This tray is the belly of a 280 g ball-shaped robot and the lower half of its drive module. The robot rights itself by its low weight, so the tray must weigh at least 45 g.

From the ball's centre, z up: the belly follows a cylinder of 115 mm radius lying across the robot, lowest at z -37.3. The tracks leave 32.5 mm, the shell's opening 57.5 mm fore and aft. A cover meets the tray at z -28, with 2 mm screws at (±9.2, ±22.4) entering at z -24.6.

Two crosswise motors, 12 x 10 mm and 24 long, lie at y ±12.5, z -28. Each has a 4 mm nose at one wall; behind its tail, on the same axis, an 8 mm idler holder passes the other wall. Shell bosses, 4.5 mm across, end at z -30 at (0, ±22.4), and the tray is screwed to them from below.

A contact block, 14.6 x 12.4 mm, hangs through the centre on ears at z -35.4. A circuit board lies at z -28 with 1.8 mm holes at (11, 3.6) and (-11, -3.6). Its reset switch is above (-11, 0).

In ABS this tray would weigh about 8 g. Die-cast in zinc it comes to about 50 g by estimate, nearly all of it below the axles, and it needs no separate ballast. The metal also takes some heat from the motors.

The body is 30.4 x 56.6 mm, clear of both tracks and the opening. The pocket for motors and board is 27.7 x 38.4 mm at the top. Its floor is at z -33.4, which leaves up to 3.9 mm of metal round the contact block, where weight helps most. The ends stay solid apart from the screw holes and two 2.6 mm slots that core them out. The pocket, slots and ribs have 2.5° of draft, so the casting leaves a plain two-part die.

Ribs under the motors carry them, and half-round notches in the side walls seat the noses and holders. Sockets at the two shell bosses locate the module before its screws go in, and the screw heads are sunk into the belly. A 1.5 mm hole guides a pin to the reset switch.

The part in FreeCAD (millimetres):

```python
"""Drive carrier."""

import math
import FreeCAD as App
import Part
from FreeCAD import Vector

BALL_R = 47.5
DRAFT = 1.0
STAND = 41.5  # ball's centre above the underside of the tracks
BELLY_Z, BELLY_R, BELLY_BLEND = -37.3, 115, 15  # the belly is flattened by a cylinder across the robot
CLEAR_D = 2.3
HEAD_ROOM = 4.2
SHORT_SCREW = 6
BOSS_D = 4.5
RIB = 1.1
WHEELBASE, WHEEL_D, BELT_T = 25, 24, 1.5
AXLE_Y, AXLE_Z = WHEELBASE / 2, WHEEL_D / 2 + BELT_T - STAND
HOLDER_D = 8
HOLDER_FLANGE = 1.2
MOTOR_W, MOTOR_H, GEARBOX_L, CAN_L = 12, 10, 9, 15
NOSE_D = 4
MODULE_W, MODULE_L, MODULE_WALL = 30.4, 56.6, 1.5
CARRIER_FLOOR, CARRIER_POCKET, CAST_DRAFT, CAST_PILOT_D = -33.4, (27.7, 38.4), 2.5, 1.55
CARRIER_CORES, CORE_W, CORE_FLOOR = (-5.1, 5.1), 2.6, -31.5
MOTOR_X = MODULE_W / 2 - MODULE_WALL - 0.1  # the gearbox's face
SADDLES = (MOTOR_X - GEARBOX_L - 0.1 - RIB / 2, -8)  # ribs under the can; the first stops the gearbox
MODULE_SCREWS = [(0, -22.4), (0, 22.4)]
MODULE_SEAT, MODULE_JOINT = -31.5, -30  # where their heads bear, and where the bowl's bosses land
COVER_SCREWS = [(x, y) for x in (-9.2, 9.2) for _, y in MODULE_SCREWS]
COVER_SEAT, COVER_JOINT = -23.2, -24.6
RESET_AT, RESET_D = (-11, 0), 1.5
BLOCK_W = 14.6
BLOCK_L = 12.4
BLOCK_R = 4.6
BLOCK_SEAT = -35.4
PCB_T = 1.0
DRIVE_PEGS, PEG_D = [(11, 3.6), (-11, -3.6)], 1.6
TURNS = (0, 180)  # the right drive is the left one turned half round
ORIGIN, X, Y, Z = Vector(0, 0, 0), Vector(1, 0, 0), Vector(0, 1, 0), Vector(0, 0, 1)


def tan(degrees):
    return math.tan(math.radians(degrees))


def pins(places, d, root, tip, draft):
    """Round bosses, or the holes that core pins leave: d across at height tip, and wider by the draft at height root."""
    wide = d / 2 + abs(tip - root) * tan(draft)
    low, high = (wide, d / 2) if root < tip else (d / 2, wide)
    return [Part.makeCone(low, high, abs(tip - root), Vector(x, y, min(root, tip))) for x, y in places]


def outline(w, l, r, z):
    """A rectangle round the z axis, with corners of radius r."""
    corners = ((1, 1), (-1, 1), (-1, -1), (1, -1))
    if not r:
        points = [Vector(sx * w / 2, sy * l / 2, z) for sx, sy in corners]
        return Part.makePolygon(points + points[:1])
    arcs = [
        Part.makeCircle(r, Vector(sx * (w / 2 - r), sy * (l / 2 - r), z), Z, 90 * i, 90 * i + 90)
        for i, (sx, sy) in enumerate(corners)
    ]
    edges = []
    for arc, following in zip(arcs, arcs[1:] + arcs[:1]):
        edges += [arc, Part.makeLine(arc.Vertexes[-1].Point, following.Vertexes[0].Point)]
    return Part.Wire(edges)


def drafted(w, l, root, tip, r=0.0, draft=DRAFT):
    """A block that is w x l at height root and narrows toward height tip."""
    height = abs(tip - root)
    inset = height * tan(draft)
    ends = [outline(w, l, r, 0), outline(w - 2 * inset, l - 2 * inset, r - inset if r else 0, height)]
    block = Part.makeLoft(ends, True, True)
    if tip < root:
        block.rotate(ORIGIN, X, 180)
    block.translate(Vector(0, 0, root))
    return block


def ball():
    """The ball with its flattened belly."""
    globe = Part.makeSphere(BALL_R)
    globe.rotate(ORIGIN, Z, 90)
    belly = Part.makeCylinder(BELLY_R, 4 * BALL_R, Vector(0, 0, -2 * BALL_R))
    belly.rotate(ORIGIN, Z, 180)
    belly.rotate(ORIGIN, Y, 90)
    belly.translate(Vector(0, 0, BELLY_Z + BELLY_R))
    body = globe.common(belly).Solids[0]
    return body.makeFillet(BELLY_BLEND, [e for e in body.Edges if e.BoundBox.ZMax < BELLY_Z / 2])


def saddles():
    """Ribs that hold both motors and idler holders from below."""
    seat = AXLE_Z - MOTOR_H / 2
    can_x = MOTOR_X - GEARBOX_L - CAN_L
    can = Part.makeCylinder(MOTOR_W / 2 + 0.05, CAN_L, Vector(can_x, AXLE_Y, AXLE_Z), X)
    can = can.common(Part.makeBox(CAN_L, 2 * MOTOR_W, MOTOR_H, Vector(can_x, AXLE_Y - MOTOR_W, seat)))
    ribs = []
    for x in (*SADDLES, HOLDER_FLANGE + 0.1 + RIB / 2 - MOTOR_X):
        rib = drafted(RIB, MOTOR_W - 0.2, CARRIER_FLOOR, seat + 1.8, draft=CAST_DRAFT)
        ribs.append(rib.translated(Vector(x, AXLE_Y, 0)).cut(can))
    for x in (MOTOR_X - 0.5, 0.5 - MOTOR_X):  # lands under the gearbox's front plate and the holder's flange
        land = drafted(1.6, MOTOR_W - 4, CARRIER_FLOOR, seat, draft=CAST_DRAFT)
        ribs.append(land.translated(Vector(x, AXLE_Y, 0)))
    return [rib.rotated(ORIGIN, Z, turn) for turn in TURNS for rib in ribs]


def axle_seats():
    """Half-round notches in the module's side walls."""
    length = 2 * MODULE_WALL + 0.6
    seats = [
        Part.makeCylinder(d / 2 + 0.04, length, Vector(side * MODULE_W / 2 - length / 2, AXLE_Y, AXLE_Z), X)
        for side, d in ((1, NOSE_D), (-1, HOLDER_D))
    ]
    return [seat.rotated(ORIGIN, Z, turn) for turn in TURNS for seat in seats]


pocket = drafted(*CARRIER_POCKET, AXLE_Z, CARRIER_FLOOR, 0.7, CAST_DRAFT)
pocket = pocket.makeFillet(0.35, [e for e in pocket.Edges if e.CenterOfMass.z < CARRIER_FLOOR + 0.01])

carrier = drafted(MODULE_W, MODULE_L, AXLE_Z, -STAND).common(ball())
carrier = carrier.cut(pocket)
for x in CARRIER_CORES:
    core = drafted(CORE_W, MODULE_L - 5, AXLE_Z, CORE_FLOOR, 0.8, CAST_DRAFT)
    carrier = carrier.cut(core.translated(Vector(x, 0, 0)))
carrier = carrier.fuse(saddles())
carrier = carrier.fuse(pins(DRIVE_PEGS, 3.2, CARRIER_FLOOR, AXLE_Z, CAST_DRAFT))
carrier = carrier.fuse(pins(DRIVE_PEGS, PEG_D, AXLE_Z, AXLE_Z + PCB_T - 0.1, 3))
carrier = carrier.fuse(pins(COVER_SCREWS, BOSS_D - 0.2, AXLE_Z, COVER_JOINT, 2 * DRAFT))
carrier = carrier.removeSplitter()
carrier = carrier.cut(axle_seats())
carrier = carrier.cut(pins(COVER_SCREWS, CAST_PILOT_D, COVER_JOINT, COVER_SEAT - SHORT_SCREW - 0.6, 1.8))
carrier = carrier.cut(pins(MODULE_SCREWS, BOSS_D + 0.25, AXLE_Z, MODULE_JOINT, 2 * CAST_DRAFT))  # pilots on the bowl's bosses
carrier = carrier.cut(pins(MODULE_SCREWS, HEAD_ROOM - 0.2, BELLY_Z, MODULE_SEAT, CAST_DRAFT))
carrier = carrier.cut(pins(MODULE_SCREWS, CLEAR_D, MODULE_JOINT, MODULE_SEAT, CAST_DRAFT))
carrier = carrier.cut(pins([RESET_AT], RESET_D, CARRIER_FLOOR, BELLY_Z - 0.1, CAST_DRAFT))  # guides the reset pin
carrier = carrier.cut(drafted(BLOCK_W + 0.55, BLOCK_L + 0.55, CARRIER_FLOOR + 0.1, BELLY_Z - 0.2, BLOCK_R + 0.25, CAST_DRAFT))
carrier = carrier.cut(drafted(BLOCK_W + 3.2, 3.8, CARRIER_FLOOR, BLOCK_SEAT, 0.5, CAST_DRAFT))  # for the pad block's ears, and the stub of its gate

result = carrier
Part.show(result)
```
